Three 96-well plates (127.76 x 85.48 mm) stand side by side at 135 mm pitch on this deck, in an instrument where liquids get spilt. Sizes are from the middle plate's centre. Under each plate, heater strips of 7 x 73 mm come up through the deck at 4.5 and 49.5 mm either side of the plate's centre and move 1.5 mm up and down; a 0.5 mm rubber mat of 121 x 89 mm seals round them and needs 4.5 mm of free span. Eight T-shaped guides with M3 threads below stand at ±67.5 and ±202.5 mm, 43.1 mm before and behind. Six spring clips take M3 screws 54.2 mm before and behind each plate's centre. Bars support the deck 52 mm in front and at ±205 mm; eight countersunk M4 screws go down through deck and bars, at ±35 and ±180 mm in the front bar and 23.5 mm before and 62.5 mm behind the centre in each side bar. Heater cables leave at the rear, where a wall stands 71 mm back. A hand may press with 30 N. Yearly need: 300.

Pockets, recesses and threads in one flat face call for a milled plate. I take 6 mm aluminium 6061, 424 x 129.5 mm, which ends 0.5 mm before the wall.

Each nest has three openings, because the two middle strips share one: 16, 25 and 16 mm wide and 82 mm long. That gives the mat its 4.5 mm span all round. The mat lies in a recess 0.6 mm deep, so it stays just below the surface and the plate rests on 3.2 mm of metal at each end.

The guides sit in pockets 2 mm deep that place and square them, with countersunk screws from below. A small dimple behind each plate marks well A1.

The rear edge has no bar, since the cables need the way out. It is a strip of about 29.5 x 6 mm over 410 mm, and half of a 30 N push on the middle plate bends it about 0.6 mm; a push on the edge itself bends it up to 1.2 mm. I accept that while loading.

The part in build123d (millimetres):

```python
"""Deck. The middle plate's centre is at x = 0, y = 93; the deck's top is at z = 61 and its rear toward +y."""

from build123d import *

DOWN = (0, 0, -1)
SIDES = (-1, 1)
STANDING = (Align.CENTER, Align.CENTER, Align.MIN)
CUT = Mode.SUBTRACT
CLEAR = {3: 3.4, 4: 4.5, 5: 5.5}
SINK = {3: 6.8, 4: 9}
BASE_Z = 10
BASE_T = 10
FLOOR = BASE_Z + BASE_T
WALL_Y = 164
PLATE = (127.76, 85.48)
WELL_PITCH = 9
NEST, NEST_PITCH, NEST_Y = (128.4, 86.2), 135, 93
NESTS = [k * NEST_PITCH for k in (-1, 0, 1)]
BAR_H, BAR_T, DECK_T, DECK_HALF, DECK_FRONT, DECK_LIP = 35, 10, 6, 212, 34, 2
DECK_Z, DECK_REAR = FLOOR + BAR_H + DECK_T, WALL_Y - 0.5
BAR_X, BAR_Y = DECK_HALF - DECK_LIP - BAR_T / 2, DECK_FRONT + DECK_LIP + BAR_T / 2
SIDE_BAR_L = 116
SIDE_BAR_Y = BAR_Y + (BAR_T + SIDE_BAR_L) / 2 + 0.5
FRONT_BAR_HOLES, SIDE_BAR_HOLES = (-180, -35, 35, 180), (-35, 51)
DECK_SCREWS = [(x, BAR_Y) for x in FRONT_BAR_HOLES] + [(s * BAR_X, SIDE_BAR_Y + y) for s in SIDES for y in SIDE_BAR_HOLES]
GUIDE_SEAT = 2
GUIDES = [Pos((k - 1.5) * NEST_PITCH, NEST_Y + s * NEST[1] / 2, DECK_Z - GUIDE_SEAT) * Rot(0, 0, 90 + 90 * s) for s in SIDES for k in range(4)]
A1_MARKS, A1_MARK_R = [(x - 5.5 * WELL_PITCH, NEST_Y + 48) for x in NESTS], 1.5  # a dimple behind well A1
CLIP_HOLE = 11.5
CLIPS = [Pos(x, NEST_Y + s * PLATE[1] / 2, DECK_Z) * Rot(0, 0, 90 - 90 * s) for x in NESTS for s in SIDES]
STRIP = (7, 73, 22)
STRIP_X = [(c - 6.5) * WELL_PITCH for c in (1, 6, 7, 12)]
MAT = (121, 89, 7)
MAT_Z = DECK_Z - 0.6
MAT_SPAN = 4.5


def on(point, way, x=None):
    """The place at point whose z runs along way."""
    return Plane(origin=point, x_dir=x, z_dir=way).location


def pegs(points, way, d, length, mode=Mode.ADD):
    with Locations(*[on(p, way) for p in points]):
        Cylinder(d / 2, length, align=STANDING, mode=mode)


def holes(points, way, d, depth):
    pegs(points, way, d, depth, CUT)


def at_z(z, spots):
    return [(x, y, z) for x, y in spots]


def panel(xs, ys, r=0, mode=Mode.ADD):
    """A rectangle in a sketch, from edge to edge."""
    with Locations((sum(xs) / 2, sum(ys) / 2)):
        size = abs(xs[1] - xs[0]), abs(ys[1] - ys[0])
        RectangleRounded(*size, r, mode=mode) if r else Rectangle(*size, mode=mode)


def guide_outline(grow=0):
    """A T in a sketch: the stem stands between two plates, the head before their corners."""
    stem = (NEST_PITCH - NEST[0]) / 2 + grow
    panel((-8 - grow, 8 + grow), (-5 - grow, grow))
    panel((-stem, stem), (0, 8 + grow))
    inner = [v for v in vertices() if abs(abs(v.X) - stem) < 1e-6 and v.Y < 1]
    fillet(vertices() - inner, 2.1 + grow)
    fillet([v for v in vertices() if abs(abs(v.X) - stem) < 1e-6 and abs(v.Y) < 1], 2.2 - grow)


wide, long = (size / 2 + MAT_SPAN for size in STRIP[:2])
with BuildPart() as deck:
    with BuildSketch(Plane.XY.offset(DECK_Z)):
        panel((-DECK_HALF, DECK_HALF), (DECK_FRONT, DECK_REAR), 2)
        for nest in NESTS:
            for first, last in ((0, 0), (1, 2), (3, 3)):
                panel((nest + STRIP_X[first] - wide, nest + STRIP_X[last] + wide), (NEST_Y - long, NEST_Y + long), MAT_SPAN, CUT)
    extrude(amount=-DECK_T)
    with BuildSketch(Plane.XY.offset(MAT_Z)):
        with Locations(*[(x, NEST_Y) for x in NESTS]):
            RectangleRounded(*[size + 0.4 for size in MAT])
    extrude(amount=DECK_T, mode=CUT)
    with BuildSketch(*GUIDES):
        guide_outline(0.05)
    extrude(amount=GUIDE_SEAT, mode=CUT)
    with Locations(*[on(g.position - (0, 0, DECK_T - GUIDE_SEAT), DOWN) for g in GUIDES]):
        CounterSinkHole(CLEAR[3] / 2, SINK[3] / 2, counter_sink_angle=90)
    holes([(c * Pos(0, CLIP_HOLE)).position for c in CLIPS], DOWN, 3, DECK_T)
    with Locations(*at_z(DECK_Z, DECK_SCREWS)):
        CounterSinkHole(CLEAR[4] / 2, SINK[4] / 2, counter_sink_angle=90)
    with Locations(*[on(p, DOWN) for p in at_z(DECK_Z, A1_MARKS)]):
        Cone(A1_MARK_R, 0, A1_MARK_R, align=STANDING, mode=CUT)

result = deck.part
```
